In each finger drive of a prosthetic hand, a small steel worm sits on the motor's shaft, and its far end needs a bearing. You are designing the fixed pin that this end turns on.

All distances run from the outer face of the printed PLA post that holds the pin:
- the post is 5.5 mm thick, with a reamed hole of 2.99 mm
- next comes a loose steel shim ring, bore 3.06 mm, nominally 0.5 mm thick
- the worm's end face is at 6.1 mm; its bore is 3.01 mm
- the wheel's middle plane is at 10.5 mm
- the motor shaft's tip is at 14.2 mm, inside the same bore

The worm turns at up to 320 rpm in grease. When the hand holds its full load at rest, the wheel pushes the worm sideways with 86 N. The pin must come out from the post's outer face for repairs, with nothing to grip behind it. Forty a year.

Two fits on one short pin decide this part. It is turned from 303 stainless, which cuts cleanly at this size and needs no plating that would upset the fits.

The rear 5.5 mm is 3.00 mm across and presses into the 2.99 mm hole. PLA creeps, though, and a squeeze of 0.01 mm can fade until the worm's drag turns a smooth pin. So a straight knurl, raised to 3.1 mm, runs from 0.5 to 2.5 mm in from the outer end. Its 16 ridges bite 0.055 mm into the hole's wall and still hold the pin when the squeeze has faded. That end goes in last, so the ridges never cross the inner 3 mm of the hole, which keeps the pin straight. The front 5 mm is 2.97 mm across, a running fit in the 3.01 mm bore. At 10.5 mm long, the pin reaches the wheel's middle plane, so it supports the worm right up to where the teeth push, and it stops 3.7 mm short of the motor shaft.

If all 86 N bore on the very tip, 5 mm from the post, the bending stress would be 86 × 5 / 2.57 = 167 MPa, which this steel carries.

An M1.6 thread, 3 mm deep in the outer end, lets a screw draw the pin out. Its drilled hole ends 1 mm before the post's inner face, so the section that bends most is solid. Both ends are chamfered 0.3 mm.

The part in build123d (millimetres):

```python
"""Finger worm stub, drawn about its middle: the post's outer face is at z = -5.25, and +z points to the motor."""

from build123d import *

CHAMFER = 0.3
PULL_D, PULL_L, PULL_DRILL_D, PULL_DRILL_L = 1.6, 3, 1.25, 4.5  # the pin is drawn out by an M1.6 screw
STUB_D = 3
KNURL_D, KNURL_RIDGES = 3.1, 16  # a straight knurl of 0.6 pitch keeps the pin from turning in PLA
KNURL_START, KNURL_END = 0.5, 2.5  # from the outer end, which goes in last
JOURNAL_D = 2.97
JOURNAL_L = 5
FINGER_STUB_L = 10.5


def rod(d, start, end):
    way = Vector(end) - Vector(start)
    return Solid.make_cylinder(d / 2, way.length, Plane(Vector(start), z_dir=way))


def pull_thread(end):
    """The tapped hole in a pin's -z end."""
    with BuildPart() as hole:
        with BuildSketch(Plane.XZ):
            with Locations((0, end)):
                Polygon((0, 0), (PULL_D / 2, 0), (PULL_D / 2, PULL_L), (PULL_DRILL_D / 2, PULL_L),
                        (PULL_DRILL_D / 2, PULL_DRILL_L - 0.3 * PULL_DRILL_D), (0, PULL_DRILL_L), align=None)
        revolve(axis=Axis.Z)
    return hole.part


length = FINGER_STUB_L

with BuildPart() as part:
    add(rod(STUB_D, (0, 0, -length / 2), (0, 0, length / 2 - JOURNAL_L)))
    add(rod(JOURNAL_D, (0, 0, length / 2 - JOURNAL_L), (0, 0, length / 2)))
    ends = part.edges().filter_by(GeomType.CIRCLE).sort_by(Axis.Z)
    chamfer([ends[0], ends[-1]], CHAMFER)
    with BuildSketch(Plane.XY.offset(KNURL_START - length / 2)):  # the knurl's ridges, rolled before the end is drilled
        with PolarLocations(KNURL_D / 2, KNURL_RIDGES):
            Polygon((-0.15, -0.15), (0, 0), (-0.15, 0.15), align=None)
    extrude(amount=KNURL_END - KNURL_START)
    add(pull_thread(-length / 2), mode=Mode.SUBTRACT)

result = part.part
```
